This is the load-carrying underside of a toy quadcopter. Sizes in mm from the craft's centre; z=0 is the joint with the upper shell; u runs along four diagonal arms, v across.
- Upper shell screws: u78, v±6.2; u30.
- Pod cover screws: u97.3, v±7; guard screw u126.6.
- All screws in this part: thread-forming, 1.4x6.
- Drive frame: rotor u113.1, motor u103.4, screw u94.3. A gear cap snaps on below.
- Lamp board 20x6.2x0.8 and snap-on cover: u77.5.
- Flight board: holes ±14,±14; underside z-2.2.
- Battery cover: face z-14, screws ±18.2,±15.5. Cell 25x42x8.2 enters from the rear; door pin 14.2,32.
- Skids: pegs ±33.6,±29; screws ±27.6,±23.
- Sockets: 5x7.2x7 at 20.4,7.5; 3.2x5.5x4.2 at -20.8,0. Switch 8.6x4x3.8 at 3,31.4.
- Loads: 0.45 N lift per rotor; 1.4 J landings.
- 100,000 yearly; large shells under 0.9 mm don't fill.

This piece carries all the others, so it is one ABS moulding that opens at the joint plane and needs no slides. Walls are 0.9 mm, the thinnest that fills.

The body is 14 mm deep for the board and part of the cell, and the arms 8 mm. Posts of 4.9 mm take the screws from below. At each arm's root the post rises 7 mm above the joint and receives the upper shell's boss. Ribs 0.9 mm thick run from each skid's peg past its screw to that post, so a landing doesn't end in the thin belly. Tabs on the flank ribs stand past the joint and locate the upper shell.

Each pod has a shaped opening for the drive frame. A lip 1.3 mm high round it locates the gear cap and takes a push from the side, which would otherwise reach the cap's snaps. Straps across the bay's roof back the cell, with windows between them.

The part in build123d (millimetres):

```python
"""Lower shell."""

import math
from copy import deepcopy
from functools import cache
from build123d import *

ROTOR_PITCH = 160
REACH = ROTOR_PITCH / math.sqrt(2)
ARMS = {"front right": 225, "front left": 315, "rear left": 45, "rear right": 135}
WALL = 0.9
DRAFT, SHUT = 1.5, 3  # degrees; the second where steel shuts on steel
LEAD_IN = 0.3
STATIONS = [
    (24.7, 24.7, 18.7, 18.7, 0.5, 18.6, 18.6),
    (31, 20.2, 25.8, 13.5, 0.5, 26.2, 13.8),
    (42, 16.4, 39, 9.4, 0.48, 39.3, 10.3),
    (53, 14.3, 51.5, 6.8, 0.48, 51.7, 8.5),
    (61, 12.9, 60, 5.4, 0.5, 60.1, 7.4),
    (69, 11.5, 68, 4.2, 0.53, 68.2, 6.8),
    (81, 9.4, 80.3, 2.8, 0.62, 80.4, 5.9),
    (91, 8.9, 91, 2.9, 0.68, 91, 5.7),
    (99, 11.2, 101, 5.6, 0.7, 100.2, 8.2),
    (106, 13.7, 107.2, 9, 0.7, 106.6, 11.4),
    (114, 14.7, 114, 10.8, 0.7, 114, 12.6),
    (121.4, 12.8, 119.6, 9.4, 0.7, 120.3, 10.9),
    (127.3, 7.4, 123.8, 5.4, 0.7, 125.1, 6.3),
    (129.5, 0, 125.3, 0, 0.7, 126.8, 0),
]
BELLY_FULLNESS = 0.7
FLANK_LEAN = 0.09  # the flanks' slope at the seam
DECK = 5.6  # top of the pods
CROWN_R = 24.5
BACK = [(CROWN_R + 0.7, 14.3), (45, 12.6), (62, 10.7), (83, 7.9), (96, 6.1), (104, DECK)]  # radius, height of the arms' upper facets
BELLY_BLEND = 14
BELLY, KEEL = 14, 8  # depth of the body and of the arms
BELLY_STEP = (55, 70)  # radii between which the belly rises to the arms
VENT_COUNT, VENT_PITCH, VENT_WIDTH = 4, 3.6, 1.4
LOWER_VENT = (47, 8, 3.8, 115)
RIB_STATIONS = (1, 2, 5)
RIB_DEPTH = 2.3
PILOT_D = 1.1
CLEAR_D = 1.7
HEAD_ROOM_D = 3.1
BOSS_D, POST_D = 3.1, 4.9
ARM_SCREW = (78, 6.2)  # u, v
NECK_SCREW = (97.3, 7)
TIP_SCREW = 13.5
ROOT_SCREW, ROOT_POST, ROOT_JOINT = 30, 7, 6.2  # u; heights of the post's top and of the boss's tip in it
ARM_SEAT, NECK_SEAT, ROOT_SEAT = -1.5, -3.1, 5
SPIGOT = 0.7
MODULE = 0.3
PINION_TEETH = 9
GEAR_TEETH = 56
MOTOR_X = -MODULE * (PINION_TEETH + GEAR_TEETH) / 2  # from the rotor
FLOOR = WALL - KEEL  # inside of a pod; the motor and its frame stand here
POD_OPENING = (9.6, 4.7)
TONGUE_X = -18.8
CAP = (11.9, 6.6)  # radii about the rotor and the motor
CAP_WALL = 0.9
HOOK_PLAY = 0.16
CAP_CATCH = -1.9
CAP_HOOK_W = 5.2
CAP_LIP, CAP_PLAY = 1.3, 0.1  # a lip under the pod stands inside the cap and takes a push from the side
PEG_PLAY = 0.2
SKID_LINE = [(33.6, 29, 29.2), (34.2, 32.3, 19), (35.2, 35.4, 9.4), (37.9, 37.7, 3.6), (41.8, 37.4, 2.3), (45.4, 34.2, 2.3), (48, 26, 2.3), (45.8, 14, 2.9), (43.4, 0, 4)]
SKID_PEG = SKID_LINE[0][:2]
SKID_SCREW = (27.6, 23)
SKID_PEG_D, SKID_PLAY = 2.5, 0.3
TROUGH_U, TROUGH_L, TROUGH_W, TROUGH_ROOF = 77.5, 25, 6.6, -5.1
LAMP_PADS = [(-8.2, 1), (-8.2, -1)]
LENS_CATCH = -0.5
LENS_HOOK_W = 2.6
BAY_W, BAY_FRONT, BAY_ROOF = 29, -21, -8.5  # the cover's walls guide the cell from the mouth to the front
PORCH_HALF, PORCH_FRONT = 16.1, 28  # the bay widens round the door's hinge and catch
TRAY_SCREW = (18.2, 15.5)
DOOR_PIN, DOOR_PIN_D, DOOR_T, DOOR_PLAY, DOOR_SWING = (14.2, 32), 1.6, 1.6, 0.2, 120
STRAPS, STRAP_W = (-4, 6), 5  # across the bay's roof
BATTERY_SOCKET, CAMERA_SOCKET = (20.4, 7.5), (-20.8, 0)  # in the belly, on either side of the bay
POWER_SOCKET = (5, 7.2, 7)
MX_SOCKET = (3.2, 5.5, 4.2)
SOCKETS = [(BATTERY_SOCKET, POWER_SOCKET), (CAMERA_SOCKET, MX_SOCKET)]
SWITCH, SWITCH_X, SWITCH_Y, KNOB, SWITCH_TRAVEL = (8.6, 4, 3.8), 3, 31.4, 2, 2
BOARD_Z = -2.2
BOARD_HOLE = 14


def turned(profile):
    """A solid of revolution about Z through (radius, height) corners."""
    return Solid.revolve(Face(Wire.make_polygon([(r, 0, z) for r, z in profile])), 360, Axis.Z)


def slope(degrees):
    return math.tan(math.radians(degrees))


def boss(d, tip, root):
    """A drafted round boss, d across at its tip."""
    return turned([(0, tip), (d / 2, tip), (d / 2 + abs(root - tip) * slope(1), root), (0, root)])


def bore(d, mouth, end, lead=LEAD_IN):
    """The room of a plain hole with a lead-in at its mouth."""
    step = math.copysign(lead, end - mouth)
    return turned([(0, mouth), (d / 2 + lead, mouth), (d / 2, mouth + step), (d / 2, end), (0, end)])


def screw_well(seat, mouth, end, d=HEAD_ROOM_D):
    """The room of a screw whose head bears at seat: a drafted well from mouth, and a clearance hole on to end."""
    r = d / 2
    return turned([(0, mouth), (r + abs(mouth - seat) * slope(1), mouth), (r, seat), (CLEAR_D / 2, seat), (CLEAR_D / 2, end), (0, end)])


def tapered(outline, wide, narrow, angle=DRAFT):
    """An outline drawn from one height to another, leaning in by angle."""
    face = outline.faces()[0].moved(Location((0, 0, wide)))
    face = face if face.normal_at().Z * (narrow - wide) > 0 else -face
    return Solid.extrude_taper(face, (0, 0, narrow - wide), angle) if angle else Solid.extrude(face, (0, 0, narrow - wide))


def oblong(length, width, radius=0, at=(0, 0)):
    with BuildSketch() as outline:
        with Locations(at):
            RectangleRounded(length, width, radius) if radius else Rectangle(length, width)
    return outline.sketch


def fin(length, width, tip, root, at=(0, 0), radius=0):
    """A drafted block or rib, length x width at its tip."""
    more = abs(tip - root) * slope(1)
    if radius:
        return Solid.make_loft([Pos(0, 0, z) * oblong(length + 2 * m, width + 2 * m, radius + m, at).wire() for z, m in ((root, more), (tip, 0))], ruled=True)
    block = Solid.make_wedge(length + 2 * more, abs(tip - root), width + 2 * more, more, more, length + more, width + more)
    return Pos(*at, root) * Rot(math.copysign(90, tip - root), 0, 0) * Pos(-length / 2 - more, 0, -width / 2 - more) * block


def teardrop(big, small, small_x=MOTOR_X):
    """The hull of a circle about the rotor and one about the motor."""
    nx = (big - small) / small_x
    ny = math.sqrt(1 - nx * nx)
    a, b = Vector(big * nx, big * ny), Vector(small_x + small * nx, small * ny)
    c, d = Vector(b.X, -b.Y), Vector(a.X, -a.Y)
    return Face(Wire([Edge.make_three_point_arc(d, (big, 0), a), Edge.make_line(a, b), Edge.make_three_point_arc(b, (small_x - small, 0), c), Edge.make_line(c, d)]))


def prism(corners, width, plane=Plane.XZ):
    """A polygon in a plane, drawn out to both sides."""
    face = Face(Wire.make_polygon([plane.from_local_coords((a, b, -width / 2)) for a, b in corners]))
    return Solid.extrude(face, plane.z_dir * width)


def pattern(shapes, places):
    return [place * shape for place in places for shape in shapes]


def corners(x, y):
    return [Pos(sx * x, sy * y) for sx in (-1, 1) for sy in (-1, 1)]


def both(u, v):
    return [Pos(u, v), Pos(u, -v)]


def polar(r, degrees, z=0):
    return Vector(r * math.cos(math.radians(degrees)), r * math.sin(math.radians(degrees)), z)


def between(rows, x):
    """The value at x on the straight lines through rows."""
    for (x0, y0), (x1, y1) in zip(rows, rows[1:]):
        if x <= x1:
            return y0 + (y1 - y0) * max(x - x0, 0) / (x1 - x0)
    return rows[-1][1]


ON_ARMS = [Rot(0, 0, angle) for angle in ARMS.values()]


def flank(station, side, inset, t):
    """A point of the flank's section at a station, from the seam (t = 0) to the crease (t = 1), inset from the outside."""
    seam = Vector(station[:2])
    crease, full = (Vector(station[2:4]), station[4]) if side > 0 else (Vector(station[5:]), BELLY_FULLNESS)
    height = between(BACK if side > 0 else list(zip(BELLY_STEP, (BELLY, KEEL))), crease.length)
    run, knee = (crease - seam).length, full * height
    inward, up = (2 * t * (1 - t) * a + t * t * b for a, b in ((FLANK_LEAN * knee, run), (knee, height)))
    way = Vector(*((1 - 2 * t) * a + t * b for a, b in ((FLANK_LEAN * knee, run), (knee, height)))).normalized()
    return seam + (crease - seam) / run * (inward + inset * way.Y) + Vector(0, 0, side * (up - inset * way.X))


def rail(half):
    """The line from one pod's tip, past the waist, to the next, through one point a station."""
    steps = [math.dist(a[:2], b[:2]) for a, b in zip(STATIONS, STATIONS[1:])]
    along = [sum(steps[:k]) for k in range(len(STATIONS))]
    points = half[::-1] + [Vector(p.Y, p.X, p.Z) for p in half[1:]]
    pace = (half[-1] - half[-2]).length / steps[-1]
    return Edge.make_spline(points, [Vector(0, pace), Vector(-pace, 0)], parameters=[along[-1] - s for s in along[::-1]] + [along[-1] + s for s in along[1:]], scale=False)


def lens(side, inset, arc):
    """A sector of the body of revolution that gives the arms' upper facets, or the belly."""
    rim, past = REACH + 25, -2 * side
    with BuildPart() as body:
        with BuildSketch(Plane.XZ.rotated((0, 0, -arc / 2))):
            with BuildLine():
                if side > 0:
                    back = [(r, z - inset) for r, z in BACK]
                    start, end = (0, back[0][1]), (rim, DECK - inset)
                    Line(start, back[0])
                    Spline(back, tangents=((1, -0.07), (1, 0)))
                    Line(back[-1], end)
                else:
                    start, end = (0, inset - BELLY), (rim, inset - KEEL)
                    FilletPolyline(start, (BELLY_STEP[0] - inset / 5, start[1]), (BELLY_STEP[1] - inset / 5, end[1]), end, radius=BELLY_BLEND)
                Polyline(end, (rim, past), (0, past), start)
            make_face()
        revolve(axis=Axis.Z, revolution_arc=arc)
    return body.part


@cache
def skin(side, inset=0, arc=90):
    """Half of one arm along X, from the middle to the pod's tip (of all four with arc 360). With an inset it is the room inside, which reaches 0.5 past the seam."""
    rows = [[flank(s, side, inset, t) for s in STATIONS] for t in (0, 0.3, 0.6, 0.9, 1.17)]
    rows[0] = [Vector(p.X, p.Y, -0.5 * side if inset else 0) for p in rows[0]]
    rails, turns = [rail(row) for row in rows], [Rot(0, 0, 90 * k) for k in range(4)]
    lid = rail([Vector(p.X, p.Y, 22 * side) for p in rows[-1]])
    quarter = [Shell.make_loft([Wire([edge]) for edge in rails]).face(), Face.make_surface_from_curves(rails[-1], lid)]
    faces = pattern(quarter, turns) + [Face(Wire(pattern([edge], turns))) for edge in (rails[0], lid)]
    return (Solid(Shell(faces)).fix() & lens(side, inset, arc)).solid()


def four_arms(arm):
    first, *others = (turn * deepcopy(arm.solid()) for turn in ON_ARMS)
    return first.fuse(*others, glue=True)


def flank_ribs(side, stations, tab=False):
    """Ribs up the inside of both flanks of one arm; a tab stands past the seam and locates the other shell."""
    ribs = []
    for station in (STATIONS[k] for k in stations):
        seam = Vector(station[:2])
        inward = (flank(station, side, 0, 1) - seam)
        plane = Plane(seam, x_dir=(inward.X, inward.Y, 0), z_dir=(inward.Y, -inward.X, 0))
        outer, inner = ([plane.to_local_coords(flank(station, side, inset, t)) for t in ts] for inset, ts in ((WALL / 2, (0.04, 0.2, 0.4, 0.6, 0.8)), (RIB_DEPTH, (0.55, 0.3))))
        foot = [(RIB_DEPTH, -1.4 * side), (WALL + 0.65, -1.4 * side), (WALL + 0.3, 0.2 * side)] if tab else [(RIB_DEPTH, 2 * side)]
        section = prism([(p.X, p.Y) for p in outer[0 if tab else 1:] + inner] + foot, 2, plane)
        rib = section & Plane(seam, x_dir=plane.x_dir) * fin(40, 0.8, -1.5 * side, 17 * side)
        ribs += [rib.solid(), rib.solid().mirror(Plane.XZ)]
    return ribs


def vents(first, wide, narrow):
    """The slots in both flanks of one arm."""
    u, v, length, angle = first
    slot = tapered(oblong(length + 0.3, VENT_WIDTH + 0.3, 0.6), wide, narrow, 1)
    return [Pos(u + k * VENT_PITCH, s * (v - k * VENT_PITCH / 5.5)) * Rot(0, 0, s * angle) * slot for k in range(VENT_COUNT) for s in (-1, 1)]


def arm_fittings():
    """Screw posts, the lamp's trough and the catches that stand in an arm of the lower shell."""
    below = -BELLY - 1
    parts = pattern([boss(POST_D, 0, below)], [*both(*ARM_SCREW), *both(*NECK_SCREW), Pos(REACH + TIP_SCREW, 0)])
    parts += pattern([fin(1.6, 3, 0, below)], both(NECK_SCREW[0], NECK_SCREW[1] + 3.2))
    parts += [fin(TROUGH_L + 2 * WALL, TROUGH_W + 2 * WALL, TROUGH_ROOF + WALL, below, (TROUGH_U, 0), 2.7)]
    parts += [fin(1.1, LENS_HOOK_W, LENS_CATCH, below, (TROUGH_U + s * (TROUGH_L / 2 + 0.55), 0)) for s in (-1, 1)]
    parts += [Pos(REACH + TONGUE_X, 0) * boss(BOSS_D, 0, below), fin(3, WALL, LENS_CATCH - 1, below, (REACH + TONGUE_X - 2.4, 0))]
    return parts + pattern([fin(1.2, 5, CAP_CATCH, below)], both(REACH, CAP[0] + 2))


def root_well():
    """The room of the screw that draws the shells together at an arm's root."""
    return Pos(ROOT_SCREW, 0) * screw_well(ROOT_SEAT, -BELLY - 1, ROOT_JOINT)


def cap_lip():
    lip = tapered(teardrop(*(r - CAP_WALL - CAP_PLAY for r in CAP)), -KEEL, -KEEL - CAP_LIP)
    return Pos(REACH, 0) * lip.chamfer(LEAD_IN, None, lip.faces().sort_by(Axis.Z)[0].edges())


def arm_openings():
    """What is open from below in an arm of the lower shell."""
    below = -BELLY - 1
    parts = pattern([screw_well(ARM_SEAT, below, 0)], [*both(*ARM_SCREW), Pos(REACH + TIP_SCREW, 0)])
    parts += pattern([screw_well(NECK_SEAT, below, -SPIGOT - 0.1)], both(*NECK_SCREW))
    parts += [Pos(REACH, 0) * tapered(teardrop(*POD_OPENING), -KEEL - 2, FLOOR + 0.5, 0), root_well()]
    parts += [tapered(oblong(CAP_HOOK_W + 0.1, 2 * (CAP[0] + HOOK_PLAY), 0, (REACH, 0)), CAP_CATCH + 0.2, -KEEL - 2, -2.5)]
    parts += [fin(TROUGH_L, TROUGH_W, TROUGH_ROOF, below, (TROUGH_U, 0), 1.8)]
    # The slots for the light cover's arms lean on the three sides where steel shuts on steel
    tip, root = LENS_CATCH + 0.2, TROUGH_ROOF - 1
    slots = [tapered(oblong(3, LENS_HOOK_W + 0.3, 0, (TROUGH_U + s * (TROUGH_L / 2 - 0.6), 0)), root, tip, SHUT) for s in (-1, 1)]
    parts += [(slot & fin(TROUGH_L, TROUGH_W, tip, root, (TROUGH_U, 0))).solid() for slot in slots]
    return parts + [fin(2.6, 4, TROUGH_ROOF + 1.5, TROUGH_ROOF - 1, (TROUGH_U + LAMP_PADS[0][0], 0), 0.5)]


def belly_fittings():
    """Bosses for the board, the battery cover and the skids, and the pockets of the two sockets."""
    floor = WALL / 2 - BELLY
    parts = pattern([boss(BOSS_D, BOARD_Z, floor)], corners(BOARD_HOLE, BOARD_HOLE))
    parts += pattern([boss(BOSS_D, -8.3, floor)], corners(*TRAY_SCREW) + corners(*SKID_SCREW))
    parts += pattern([boss(SKID_PEG_D + SKID_PLAY + 2 * WALL, -10.5, floor)], corners(*SKID_PEG))
    # Ribs hand a landing from each skid's peg and screw to the post at the arm's root
    for sx, sy in ((1, 1), (-1, 1), (-1, -1), (1, -1)):
        leg, screw, post = (Vector(sx * x, sy * y) for x, y, *_ in (SKID_PEG, SKID_SCREW, polar(ROOT_SCREW, 45)))
        parts += [Plane((a + b) / 2, x_dir=b - a) * fin((b - a).length - 2.6, WALL, top, floor) for a, b, top in ((leg, screw, -10.7), (screw, post + (screw - post) / 8, -9))]
    return parts + [fin(x + 0.2 + 2 * WALL, y + 0.2 + 2 * WALL, z + WALL - BELLY, floor, at, 0.8) for at, (x, y, z) in SOCKETS]


def porch(wall):
    """The bay's flared mouth, or with a wall round it. The open door stops on its side."""
    flare, depth = math.radians(DOOR_SWING - 90), 20
    corner = DOOR_PIN[1] + ((PORCH_HALF + wall - DOOR_PIN[0]) * math.cos(flare) - DOOR_T / 2 - wall) / math.sin(flare)
    side = [(PORCH_HALF + wall, PORCH_FRONT - wall), (PORCH_HALF + wall, corner), (PORCH_HALF + wall + depth * math.tan(flare), corner + depth)]
    sections = [Wire.make_polygon([(s * (x + more), y - more, z) for s in (1, -1) for x, y in side[::s]]) for z, more in ((BAY_ROOF + wall, 0), (-BELLY - 1, (BELLY + 1 + BAY_ROOF + wall) * slope(1)))]
    return Solid.make_loft(sections, ruled=True)


def rear_fittings():
    """The bay's walls and roof and the switch's pocket, which run into the rear flank."""
    below = -BELLY - 1
    cheek, stop = SWITCH[0] / 2 + 0.15 + WALL / 2, SWITCH_Y - SWITCH[1] / 2 - 0.15 - WALL / 2
    parts = [fin(WALL, 10, 0, below, (SWITCH_X + s * cheek, stop + 5 - WALL / 2)) for s in (-1, 1)]
    parts += [fin(1.6, WALL, -0.4, below, (SWITCH_X + s * (cheek - 0.6), stop)) for s in (-1, 1)]
    parts += [fin(WALL, 6, -SWITCH[2], below, (SWITCH_X, SWITCH_Y + 1.5))]
    return fin(BAY_W + 2 * WALL, 70, BAY_ROOF + WALL, below, (0, BAY_FRONT + 35 - WALL), 2.9).fuse(porch(WALL), *parts)


def belly_openings():
    """The battery bay with the windows in its roof, and the holes of the belly."""
    parts = [fin(BAY_W, 70, BAY_ROOF, -BELLY - 1, (0, BAY_FRONT + 35), 2), porch(0)]
    bars = [BAY_FRONT, *STRAPS, -BAY_FRONT]
    parts += [fin(21, b - a - STRAP_W, BAY_ROOF + 1.5, BAY_ROOF - 1, (0, (a + b) / 2), 1.5) for a, b in zip(bars, bars[1:])]
    parts += pattern([bore(PILOT_D, -BELLY, -8.3)], corners(*TRAY_SCREW) + corners(*SKID_SCREW))
    parts += pattern([bore(SKID_PEG_D + SKID_PLAY, -BELLY, -10.5)], corners(*SKID_PEG))
    parts += [Pos(*DOOR_PIN) * bore(DOOR_PIN_D + DOOR_PLAY, BAY_ROOF, BAY_ROOF + 1.5, 0.15)]
    # A ledge over each socket takes the push of its plug
    return parts + [fin(x + play, y + play, z + more - BELLY, -BELLY - 1, at) for at, (x, y, z) in SOCKETS for play, more in ((0.2, 0), (-1, 1.5))]


def knob_notch():
    return fin(KNOB + SWITCH_TRAVEL + 0.8, 4, -(SWITCH[2] + KNOB) / 2 - 0.3, 1, (SWITCH_X, SWITCH_Y + SWITCH[1] / 2 + 2))


with BuildPart() as arm:
    add(skin(-1))
    add(skin(-1, WALL).cut(*arm_fittings()), mode=Mode.SUBTRACT)
    add(flank_ribs(-1, RIB_STATIONS, tab=True))
    add([Pos(ROOT_SCREW, 0) * boss(POST_D, ROOT_POST, WALL / 2 - BELLY), cap_lip()])
    holes = pattern([bore(BOSS_D + PEG_PLAY / 2, 0, -SPIGOT - 0.1, 0.2)], both(*NECK_SCREW)) + [Pos(REACH + TONGUE_X, 0) * bore(PILOT_D, 0, -5.4)]
    holes += [Pos(ROOT_SCREW, 0) * bore(BOSS_D + PEG_PLAY, ROOT_POST, ROOT_JOINT, 0.2)]
    add(arm_openings() + vents(LOWER_VENT, -BELLY - 1, -4) + holes, mode=Mode.SUBTRACT)
with BuildPart() as shell:
    add(four_arms(arm.part))
    add([*(rear_fittings() & skin(-1, WALL / 2, 360).rotate(Axis.Z, 45)).solids(), *belly_fittings()])
    pilots = pattern([bore(PILOT_D, BOARD_Z, BOARD_Z - 5.6)], corners(BOARD_HOLE, BOARD_HOLE))
    add([*belly_openings(), *pilots, knob_notch()], mode=Mode.SUBTRACT)

result = shell.part
```
